Design the rear wall of a server body, 423.6 mm wide and 170.3 mm high inside. Datum: floor and middle, seen from the front.

- Body: galvanised steel, painted; the side walls' top edges are turned in, to 206 mm from the middle. Flush M3 screws through each side wall at heights 18.2, 80.2 and 142.2 mm, 6.8 mm from the rear edge; through the floor 80 mm right, 40 and 160 mm left, 7.3 mm from it.
- I/O bracket, inside: ports and cards show from 104 mm right to 200 mm left, heights 12.6 to 124 mm. M3 threads at 98 and 1 mm right, 96 and 193 mm left, heights 8.2 and 131.7 mm.
- Supply: 86 x 150 mm, 1.9 kg, middle 162.5 mm right, base 3 mm up on the floor's pads. Fan, inlet and switch lie 17 to 136 mm above its base. 6-32 screws (left of its middle, up): (37, 6), (37, 144), (-27, 144), (-37, 30).
- Cover: needs M3 threads 164 mm either side, 163.7 mm up; hides everything above 156.2 mm.

Warm air must also leave above the cards. Shock 10 g. 3,000 a year.

This plate ties walls and floor together, so it is a pan with flanges on all four sides. Side and bottom flanges are 13 mm deep and take the nine body screws in extruded, tapped collars, as 1 mm of sheet holds too few turns. The cover's two threads are made the same way.

It is 1 mm galvanised steel, punched, tapped and bent. It is left bare, to earth the body through the supply's case. The body is painted, and through paint neither the flanges nor the screw heads would surely make contact. So the body's designer is asked to keep the paint off the inside of the walls and floor for 15 mm from the rear edge: 13 mm for the flanges and 2 mm for the mask's edge to wander. The screws then pull zinc against zinc.

The I/O opening is 309 x 112 mm, with 3.8 mm clearance holes round it. The supply's opening is stepped: 79 mm wide at the fan but 63 mm lower down, so the lower screws at 37 mm keep metal round them. In a 10 g shock the supply pulls with 186 N. Downward, the floor's pads help to carry it; forward, up or sideways, the four screws hold it alone, with 47 N each in a straight forward pull. Sideways is worst: the supply's middle lies 70 mm in front of the plate, so it tips on one edge and pulls at the two screws some 75 mm away with 186 x 70 / 75 / 2 = 87 N each.

Above the cards, 44 upright slots of 17 x 4 mm let out air through 2,800 mm². They end exactly where the cover's flange begins. A break-out blank beside them offers a spare 9-pin port.

The part in FreeCAD (millimetres):

```python
"""Rear plate.

x runs from the server's front to its rear, y from the middle to the left, z up; the body's floor lies at z = 3.3.
"""

import math

import FreeCAD as App
import Part
from FreeCAD import Vector

WIDTH, DEPTH, BODY_HEIGHT = 426, 630, 172.7
T, TI = 1.2, 1  # outer panels, inner panels; each is bent to an inside radius of one thickness
SIDE, BOTTOM = WIDTH / 2, 2.1
TOP, FLOOR, WALL, REAR = BOTTOM + BODY_HEIGHT, BOTTOM + T, SIDE - T, DEPTH - T
ROOF = TOP - T
SIDES = (1, -1)
CLEAR = 3.8  # for an M3 screw whose thread lies beyond a bend
STANDOFF = 8
PLATE_Z = BOTTOM + STANDOFF
POST, SILL_Z = 7, 15.5  # the sill of the rear opening lies below the port window
BOARD_Z = PLATE_Z + TI + POST + 1.6
FINGERS_Z = BOARD_Z + 3.4  # PCI Express: the floor of the slot, from which a card's tab and top edge are measured
SHELF_Z = FINGERS_Z + 104.9
PSU_Y = -162.5
PSU_Z = FLOOR + 3
PSU_HOLES = [(37, 144), (37, 6), (-27, 144), (-37, 30)]
DSUB_9 = (20.5, 25)

FLUSH = {  # countersunk M3
    "rear": [(622, z) for z in (21.5, 83.5, 145.5)],
    "rear foot": [(621.5, y) for y in (-80, 40, 160)],
}
PAN = {  # pan head M3
    "io": [(y, z) for y in (-98, -1, 96, 193) for z in (SILL_Z - 4, SHELF_Z + 7)],
}
THUMB = {
    "cover": [(s * 164, 167) for s in SIDES],
}
PSU_SCREWS = [(PSU_Y + y, PSU_Z + z) for y, z in PSU_HOLES]

X, Y, Z = Vector(1, 0, 0), Vector(0, 1, 0), Vector(0, 0, 1)


def bent(length, high, low, high_flange, low_flange):
    """Sheet with its web at the rear and a flange toward the front at each end."""

    def line(x1, y1, x2, y2):
        return Part.makeLine(Vector(x1, y1, 0), Vector(x2, y2, 0))

    bend = REAR - 2 * TI
    high_center = Vector(bend, high - 2 * TI, 0)
    low_center = Vector(bend, low + 2 * TI, 0)
    profile = Part.Wire([
        line(REAR - high_flange, high, bend, high),
        Part.makeCircle(2 * TI, high_center, Z, 0, 90),
        line(REAR, high - 2 * TI, REAR, low + 2 * TI),
        Part.makeCircle(2 * TI, low_center, Z, 270, 360),
        line(bend, low, REAR - low_flange, low),
        line(REAR - low_flange, low, REAR - low_flange, low + TI),
        line(REAR - low_flange, low + TI, bend, low + TI),
        Part.makeCircle(TI, low_center, Z, 270, 360),
        line(REAR - TI, low + 2 * TI, REAR - TI, high - 2 * TI),
        Part.makeCircle(TI, high_center, Z, 0, 90),
        line(bend, high - TI, REAR - high_flange, high - TI),
        line(REAR - high_flange, high - TI, REAR - high_flange, high),
    ])
    return Part.Face(profile).extrude(Z * length)


def collars(body, points, inward, height, d=3):
    """Extruded and tapped holes in a sheet whose inner face holds the points."""
    body = body.fuse([Part.makeCylinder((d + TI) / 2, height, p, inward) for p in points])
    return body.cut([Part.makeCylinder(d / 2, 4 * TI, p - inward * (2 * TI), inward) for p in points])


def trapezoid(width, height):
    """Corners of a D-sub outline, wide side up."""
    inset = height / math.tan(math.radians(80))
    return [
        (-width / 2, height / 2),
        (width / 2, height / 2),
        (width / 2 - inset, -height / 2),
        (-width / 2 + inset, -height / 2),
    ]


def window(y, z, width, height):
    """Block through the rear web, centred on y and z."""
    return Part.makeBox(TI, width, height, Vector(REAR - TI, y - width / 2, z - height / 2))


def web_holes(points, radius):
    return [Part.makeCylinder(radius, TI, Vector(REAR - TI, y, z), X) for y, z in points]


def port_blanks(y, z, width, screws):
    """Break-out blank for a D-sub shell, on two bridges, with its screw holes."""

    def prism(corners):
        points = [Vector(REAR - TI, y + v, z + w) for v, w in corners]
        return Part.Face(Part.makePolygon(points + points[:1])).extrude(X * TI)

    outline = prism(trapezoid(width, 11.5)).cut(prism(trapezoid(width - 2.9, 9.1)))
    bridges = window(y, z, width, 1.5)
    screw_holes = web_holes([(y - screws / 2, z), (y + screws / 2, z)], 1.55)
    return [outline.cut(bridges)] + screw_holes


def upright_slot(y, z, length, width):
    """Round-ended slot through the rear web."""
    x, r = REAR - TI, width / 2
    h = length / 2 - r
    a, b = Vector(x, y - r, z - h), Vector(x, y - r, z + h)
    c, d = Vector(x, y + r, z + h), Vector(x, y + r, z - h)
    outline = Part.Wire([
        Part.LineSegment(a, b).toShape(),
        Part.Arc(b, Vector(x, y, z + h + r), c).toShape(),
        Part.LineSegment(c, d).toShape(),
        Part.Arc(d, Vector(x, y, z - h - r), a).toShape(),
    ])
    return Part.Face(outline).extrude(X * TI)


# The side and bottom flanges earth the body, if its designer keeps the paint off the strip where they lie
plate = bent(410, ROOF, FLOOR, 8, 13).rotated(Vector(0, 0, 0), X, 90).translated(Vector(0, 205, 0))
plate = plate.fuse(bent(161, WALL, -WALL, 13, 13).translated(Vector(0, 0, 8))).removeSplitter()

# I/O bracket
io_height = SHELF_Z - 0.5 - SILL_Z
plate = plate.cut(window(48.5, SILL_Z + io_height / 2, 309, io_height))

plate = plate.cut(window(PSU_Y, PSU_Z + 87, 79, 102))
plate = plate.cut(window(PSU_Y, PSU_Z + 22, 63, 32))
plate = plate.cut([upright_slot(58 + 6 * (i - 21.5), 151, 17, 4) for i in range(44)])
plate = plate.cut(port_blanks(-94, 150, *DSUB_9))

for s in SIDES:
    plate = collars(plate, [Vector(x, s * (WALL - TI), z) for x, z in FLUSH["rear"]], Y * -s, 1.1)
plate = collars(plate, [Vector(x, y, FLOOR + TI) for x, y in FLUSH["rear foot"]], Z, 1.1)
plate = collars(plate, [Vector(REAR - TI, y, z) for y, z in THUMB["cover"]], X * -1, 1.1)

plate = plate.cut(web_holes(PAN["io"], CLEAR / 2))
plate = plate.cut(web_holes(PSU_SCREWS, 2))

result = plate.removeSplitter()
Part.show(result)
```
